This piece ties a leg drive's ball screw to the motor beside it. Datum: screw axis at the top face, x toward the motor, z up.

- Screw bearings: a pair, 22 mm outside and 14 mm wide, fitted from below; 2,000 N upward thrust.
- Screw pulley: its 16 mm hub comes down from above onto the bearings' inner rings, and must turn free of this piece.
- Below: a flange whose 22 mm spigot clamps the bearings through a 0.5 mm shim, reaching 3 mm up.
- Above: a head with a 31 mm bore, 3.5 mm deep. Four M3 screws pass from head to flange at (±4.9, ±18.4).
- Motor set: 0.92 kg, hanging at x = 60, 40 mm across for its upper 100 mm. Its 6 mm carrier lies on top, reaches x = 81.5, slides 1 mm each way and has M3 screws at x = 40 and 77, y = ±20. Two M3 screws, at y = ±5 and z = 3, pull it outwards.
- Belt guard: M3 screws at (27, ±19).
- Twelve a year.

The bearings decide the thickness. With shim and spigot they fill a 17.5 mm bore from below, and a 3.5 mm lip holds them in at the top. The lip is sheared over π × 22 × 3.5 = 242 mm², so 2,000 N gives only 8 MPa. Part of that height lies in a 3 mm boss that also centres the head, so the plate itself is 18 mm thick.

The top of the motor set stands in a slot 41 mm wide and 43 mm long, which lets it slide to tighten the belt. The plate is 50 mm wide and keeps 4.5 mm beside the slot. At the far end a 6 mm lug stands 7 mm up and takes the heads of the two pull screws.

Between bearing and slot I mill a pocket 14 mm deep, leaving 4 mm. It saves about 14 g.

The piece is milled from a 6061 block in two set-ups; the lug's holes are drilled in a jig.

The model, in CadQuery:

```python
"""Motor plate."""

import math
import cadquery as cq

PITCH = {3: 0.5, 4: 0.7, 5: 0.8, 6: 1.0}
TAP_DRILL = {3: 2.5, 4: 3.3, 5: 4.2, 6: 5.0}
CLEAR = {3: 3.4, 4: 4.5, 5: 5.5, 6: 6.6}
SLIP = 0.04  # taken off a spigot that slips into its bore
LEAD_IN = 0.4
HEAD_SCREWS = [(19 * math.cos(math.radians(a)), 19 * math.sin(math.radians(a))) for a in (75, 105, 255, 285)]
PLATE_T = 18
PLATE_W = 50
PLATE_BACK = 24
MOTOR_X = 60
LUG_X, LUG_T, LUG_W, LUG_H = MOTOR_X + 23, 6, 28, 7
BOSS_D = 31
BOSS_H = 3
BEARING_LIP, BEARING_LIP_D = 3.5, 18
PLATE_POCKET, PLATE_POCKET_X, PLATE_POCKET_R = (16, 24, 14), 27, 4.5  # lightens the plate under the belt
BEARING_D = 22
CARRIER_T = 6
CARRIER_SLIDE = 2
CARRIER_SCREWS = [(x, y) for x in (-20, 17) for y in (-20, 20)]
PULL_SCREWS = (-5, 5)
GUARD_POSTS = [(27, -19), (27, 19)]
GEAR_D = 40


def revolved(*points):
    """A piece revolved about z from its (radius, z) corners."""
    return cq.Workplane("XZ").polyline(points).close().revolve(360, (0, 0), (0, 1))


def tapped(d, depth):
    """A blind tapped hole, down from z = 0: the thread, three pitches more of tap drill, and the drill's point."""
    r, floor = TAP_DRILL[d] / 2, depth + 3 * PITCH[d]
    return revolved((0, 1), (d / 2, 1), (d / 2, -depth), (r, -depth), (r, -floor), (0, -floor - 0.6 * r))


plate = (
    cq.Workplane("XY")
    .moveTo((LUG_X + LUG_T - PLATE_BACK) / 2, 0)
    .rect(PLATE_BACK + LUG_X + LUG_T, PLATE_W)
    .extrude(-PLATE_T)
)
plate = plate.edges("|Z and <X").chamfer(8)
plate = plate.edges("|Z and >X").chamfer(3)

boss = cq.Workplane("XY").circle((BOSS_D - SLIP) / 2).extrude(BOSS_H).edges(">Z").chamfer(LEAD_IN)
lug = cq.Workplane("XY").moveTo(LUG_X + LUG_T / 2, 0).rect(LUG_T, LUG_W).extrude(LUG_H)
plate = plate.union(boss).union(lug)

gear_slot = (
    cq.Workplane("XY")
    .moveTo(MOTOR_X - 0.5, 0)
    .slot2D(CARRIER_SLIDE + GEAR_D + 1, GEAR_D + 1)
    .extrude(-PLATE_T)
)
pocket = (
    cq.Workplane("XY")
    .moveTo(PLATE_POCKET_X, 0)
    .rect(*PLATE_POCKET[:2])
    .extrude(-PLATE_POCKET[2])
    .edges("|Z")
    .fillet(PLATE_POCKET_R)
)
plate = plate.cut(gear_slot).cut(pocket)

# the bearing's bore, with the chamfer at its mouth and the lip above it
bearing_top = BOSS_H - BEARING_LIP
plate = plate.cut(
    revolved(
        (0, -PLATE_T),
        (BEARING_D / 2 + LEAD_IN, -PLATE_T),
        (BEARING_D / 2, -PLATE_T + LEAD_IN),
        (BEARING_D / 2, bearing_top),
        (BEARING_LIP_D / 2, bearing_top),
        (BEARING_LIP_D / 2, BOSS_H),
        (0, BOSS_H),
    )
)

head_holes = cq.Workplane("XY").pushPoints(HEAD_SCREWS).circle(CLEAR[3] / 2).extrude(-PLATE_T)
plate = plate.cut(head_holes)

thread = tapped(3, 8)
for x, y in GUARD_POSTS + [(MOTOR_X + x, y) for x, y in CARRIER_SCREWS]:
    plate = plate.cut(thread.translate((x, y, 0)))

pull_holes = (
    cq.Workplane("YZ", origin=(LUG_X + LUG_T, 0, 0))
    .pushPoints([(y, CARRIER_T / 2) for y in PULL_SCREWS])
    .circle(CLEAR[3] / 2)
    .extrude(-(LUG_T + 1))
)
plate = plate.cut(pull_holes)

result = plate
```
